In a robot's screwdriving tool, this piece hangs a vertical slide and a nozzle guide from the end of an adapter plate, and keeps the two in line. With the datum in the adapter's end face, mid-width and level with its top, that face spans y ±32 and z −10 to 0 mm with M5 threads at y ±20, z −5; the slide's rail, 12 mm wide, stands in front from z −11 to 56 with M3 screws at z −3, 22 and 47, a cylinder lug in front takes M4 screws at y ±8, z −17, and the guide's arm lies under z −70 with M4 screws at y ±20 and 3 mm pins at y ±15, all 5 mm forward of the datum. The driver, 76 mm forward, pushes up with as much as 95 N; 150 a year.

Everything that sets the bit's line meets here, so one milled block of 6061-T6 carries it all. It is 64 × 126 × 10 mm.

The driver's thrust bends it with 95 × 76 = 7.2 N m at the adapter. Even with the M5 counterbores counted as through holes, the stress there stays under 12 MPa. The two M5 screws pull about 720 N each, taking the 5 mm from screw to adapter edge as lever. Their heads are sunk 5.5 mm and lie below the front face.

Screws alone would let the rail shift in its clearance. Two press-fit holes for 3 mm pins stand beside it, and the rail is pushed against these pins while it is tightened. Two more in the lower edge locate the guide's arm.

The M3 threads go right through. Plain 4.5 mm holes let the lug's screws come in from behind.

The part in build123d (millimetres):

```python
"""Back plate. x runs forward, and the adapter's end face lies at x = 42; y and z start at the brief's datum."""

from build123d import *

TOOL_HALF, TOOL_SCREW_Y = 32, 20
BACK_X, BACK_Z = (42, 52), (-70, 56)
ADAPTER = 10
PIN = (3, 10)
PIN_PRESS = 2.98
PIN_Y = 15
PIN_DEPTH = 5
RAIL_WIDTH = 12
RAIL_HOLES = (-3, 22, 47)
LUG_Z = -17
PITCH = {2: 0.4, 2.5: 0.45, 3: 0.5, 4: 0.7, 5: 0.8, 6: 1, 8: 1.25, 10: 1.5, 12: 1.75, 16: 1.5}
CLEAR = {2: 2.4, 2.5: 2.9, 3: 3.4, 4: 4.5, 5: 5.5, 6: 6.6, 8: 9}
CUT = Mode.SUBTRACT


def disc(d, z0, z1, mode=Mode.ADD):
    with Locations((0, 0, (z0 + z1) / 2)):
        Cylinder(d / 2, abs(z1 - z0), mode=mode)


def block(x0, x1, y0, y1, z0, z1, mode=Mode.ADD):
    with Locations(((x0 + x1) / 2, (y0 + y1) / 2, (z0 + z1) / 2)):
        Box(abs(x1 - x0), abs(y1 - y0), abs(z1 - z0), mode=mode)


def tapped(d, depth, pitch=None):
    """A blind thread down from z = 0, with its core hole three pitches deeper."""
    pitch = pitch or PITCH[d]
    disc(d, -depth, 0, CUT)
    disc(d - pitch, -depth - 3 * pitch, 0, CUT)


def counterbored(d, seat, depth):
    disc(CLEAR[d], -depth, 0, CUT)
    disc({3: 6, 4: 8, 5: 10, 6: 11}[d], -seat, 0, CUT)


def facing(origin, normal):
    return Plane(origin, z_dir=normal).location


TOOL_PAIR = (-TOOL_SCREW_Y, TOOL_SCREW_Y)
BACK_MID = sum(BACK_X) / 2


def pair_on(x, z, normal):
    return [facing((x, y, z), normal) for y in TOOL_PAIR]


def pins_on(x, z):
    """A pair of pins in the lower edge of a plate."""
    return [facing((x, y, z), (0, 0, -1)) for y in (-PIN_Y, PIN_Y)]


def rail_pins(x):
    """The rail is pushed against these while its screws are tightened."""
    return [facing((x, (RAIL_WIDTH + PIN[0]) / 2, z), (1, 0, 0)) for z in RAIL_HOLES[::2]]


def lug_screws(x):
    return [facing((x, y, LUG_Z), (-1, 0, 0)) for y in (-8, 8)]


def rail_screws(x):
    return [facing((x, 0, z), (1, 0, 0)) for z in RAIL_HOLES]


with BuildPart() as plate:
    block(*BACK_X, -TOOL_HALF, TOOL_HALF, *BACK_Z)
    with Locations(*pair_on(BACK_X[1], -ADAPTER / 2, (1, 0, 0))):
        counterbored(5, 5.5, 10)
    with Locations(*rail_screws(BACK_X[1])):
        disc(3, -10, 0, CUT)
    with Locations(*lug_screws(BACK_X[0])):
        Hole(CLEAR[4] / 2)
    with Locations(*pair_on(BACK_MID, BACK_Z[0], (0, 0, -1))):
        tapped(4, 12)
    with Locations(*pins_on(BACK_MID, BACK_Z[0])):
        disc(PIN_PRESS, -PIN_DEPTH, 0, CUT)
    with Locations(*rail_pins(BACK_X[1])):
        Hole(PIN_PRESS / 2)

result = plate.part
```
